- Lower half of a compass capsule with 7 mL of oil; it carries the card's pivot. 100,000 a year.
- Datum: the case's back face, z toward the dial, 12 o'clock at +y.
- Pivot: steel, 1.1 mm shank, foot at z 2.5, point at z 9.9. Its height must not change with temperature.
- Card: at 10° of tilt its hem dips to z 3.5.
- Cover: polycarbonate cup, 32.0 mm inside and 34.6 outside, open end at z 3.9, with a 1.0 mm key rib at 12 o'clock.
- Diaphragm: 32.4 mm across; its rim's upper face is glued at z 0.4, and its middle rises to z 1.85. Oil must reach it.
- Case: four pockets, 4.6 wide, from z 0 to 1.0, to radius 20.3 at 47, 133, 223 and 317°.
- Back: supports the rim at z 0 from radius 16.4.
- Filling: plug tapering from 1.3 to 1.05 mm over 1.8 mm, from +x at z 1.8.
- Thumb load: 50 N.

The pivot has to stand still while the diaphragm moves, so the two are kept apart by a fixed deck. It lies between z 2.0 and 3.1: 0.15 mm above the diaphragm's highest point and 0.4 mm below the card's lowest. Six 2 mm ports let the oil through.

I mould the floor in polycarbonate, to weld to the cover, and mould it round the pivot. A 3.1 mm post holds the shank up to z 5.

The outer wall is about 1.7 mm thick, enough length for the tapered fill hole. The hole is 0.01 mm tighter than the plug, so that the plug grips. At the top a 31.8 mm spigot centres the cover, with a 1.1 mm notch for its key. An ultrasonic weld on a flat ledge can't be trusted to hold the oil, so the ledge round the spigot has a ridge to melt, 0.4 mm wide and 0.3 high, unbroken all round at radius 16.45. At the bottom a recess takes the diaphragm's rim.

Four ears, 4.5 mm wide and 1.0 thick, fill the case's pockets. Their uneven angles allow one position only.

CAD program (CadQuery, mm):

```python
"""Floor. A ring with a spigot for the cover. Oil passes through its deck, so the pivot keeps its height in heat and cold."""

from math import radians, tan
import cadquery as cq

DRAFT, BLEND, PLAY = 1, 0.25, 0.1
LEAN = tan(radians(DRAFT))
PIN_CHAMFER = 0.15
DIRECTOR_W, DIRECTOR_H = 0.4, 0.3  # the ridge that melts in the ultrasonic weld
CAPSULE_R = 17.3
COVER_T = 1.3
KEY_W = 1
EARS, EAR_R, EAR_W = (47, 133, 223, 317), 20.2, 4.5  # uneven, so that the floor fits the case one way only
FLOOR_T, WALL_IN, WALL_R, WELD_Z, SPIGOT_H = 1, 15.2, 16.9, 3.9, 1
DECK_Z, DECK_T, POST_R, POST_Z, PORTS, PORT_AT, PORT_D = 2, 1.1, 1.55, 5, 6, 13.5, 2
DIAPHRAGM_R = 16.2
DIAPHRAGM_Z = 0.4
FILL_Z, PLUG_D, PLUG_TIP, PLUG_L, PLUG_GRIP = 1.8, 1.3, 1.05, 1.8, 0.01
PIVOT_D, PIVOT_L, PIVOT_Z, STEM_D, STEM_L, POINT_ANGLE, POINT_R = 1.1, 7.4, 9.9, 0.6, 3, 60, 0.05
COVER_IN = CAPSULE_R - COVER_T


def ears(play):
    """The plan of the floor's four ears, with so much play."""
    length = EAR_R + play - WALL_R
    places = [cq.Location((0, 0, 0), (0, 0, 1), angle) * cq.Location((WALL_R + length / 2, 0, 0)) for angle in EARS]
    return cq.Sketch().push(places).rect(length, EAR_W + play).reset()


def fill_hole():
    """The plug's taper, a little tighter; it runs on under the deck into a port."""
    past = PLUG_L / 2
    flare = (PLUG_D - PLUG_TIP) * past / PLUG_L
    start = cq.Vector(WALL_R + PLAY / 2 - PLUG_L - past, 0, FILL_Z)
    return cq.Workplane(obj=cq.Solid.makeCone(
        (PLUG_TIP - PLUG_GRIP - flare) / 2, (PLUG_D - PLUG_GRIP + flare) / 2, PLUG_L + 2 * past,
        start, cq.Vector(1, 0, 0)))


def pivot_section():
    """Half section: shank, shoulder, stem and point. The shoulder seats in the floor's mould and sets the point's height."""
    r, stem, slope = PIVOT_D / 2, STEM_D / 2, tan(radians(POINT_ANGLE / 2))
    neck, point = PIVOT_L - STEM_L, (stem - POINT_R) / slope + POINT_R
    return [(0, 0), (r - PIN_CHAMFER, 0), (r, PIN_CHAMFER), (r, neck - (r - stem) / slope), (stem, neck),
            (stem, PIVOT_L - point), (POINT_R, PIVOT_L - POINT_R), (0, PIVOT_L)]


def make_pivot():
    # the point's polished radius is drawn as a small cone
    return cq.Workplane("XZ").polyline(pivot_section()).close().revolve(360, (0, 0, 0), (0, 1, 0))


spigot, recess = COVER_IN - PLAY, DIAPHRAGM_R + 2 * PLAY
deck, top, lean = DECK_Z + DECK_T, WELD_Z + SPIGOT_H, (WELD_Z - FLOOR_T) * LEAN
under, inside, post = (WALL_IN - lean, DECK_Z), (spigot - DECK_T, deck), (POST_R + lean, deck)
near = cq.selectors.NearestToPointSelector

section = (
    cq.Sketch()
    .polygon([(0, DECK_Z), under, (WALL_IN, DIAPHRAGM_Z), (recess, DIAPHRAGM_Z), (recess, 0), (CAPSULE_R, 0),
              (CAPSULE_R - lean, FLOOR_T), (WALL_R + lean, FLOOR_T), (WALL_R, WELD_Z), (spigot, WELD_Z), (spigot - lean, top),
              (spigot - DECK_T + lean, top), inside, post, (POST_R, POST_Z), (0, POST_Z), (0, DECK_Z)])
    .vertices(near(under) + near(inside) + near(post))
    .fillet(BLEND)
    .reset()
)
floor = cq.Workplane("XZ").placeSketch(section).revolve(360, (0, 0, 0), (0, 1, 0))
floor = floor.union(cq.Workplane("XY").placeSketch(ears(0)).extrude(FLOOR_T))

# the notch for the cover's key
notch = cq.Workplane("XY", origin=(0, spigot, WELD_Z)).box(
    KEY_W + PLAY, 3 * FLOOR_T, SPIGOT_H, centered=(True, True, False))
ports = cq.Workplane("XY").polarArray(PORT_AT, 0, 360, PORTS).circle(PORT_D / 2).extrude(POST_Z)

# the ridge in the middle of the strip where cover and ledge meet; it is added after the notch is cut, so that it stays unbroken
seam = (COVER_IN + WALL_R) / 2
ridge = (
    cq.Workplane("XZ")
    .polyline([(seam - DIRECTOR_W / 2, WELD_Z), (seam + DIRECTOR_W / 2, WELD_Z), (seam, WELD_Z + DIRECTOR_H)])
    .close()
    .revolve(360, (0, 0, 0), (0, 1, 0))
)

result = (
    floor
    .cut(notch)
    .union(ridge)
    .cut(ports)
    .cut(fill_hole())
    .cut(make_pivot().translate((0, 0, PIVOT_Z - PIVOT_L)))
)
```
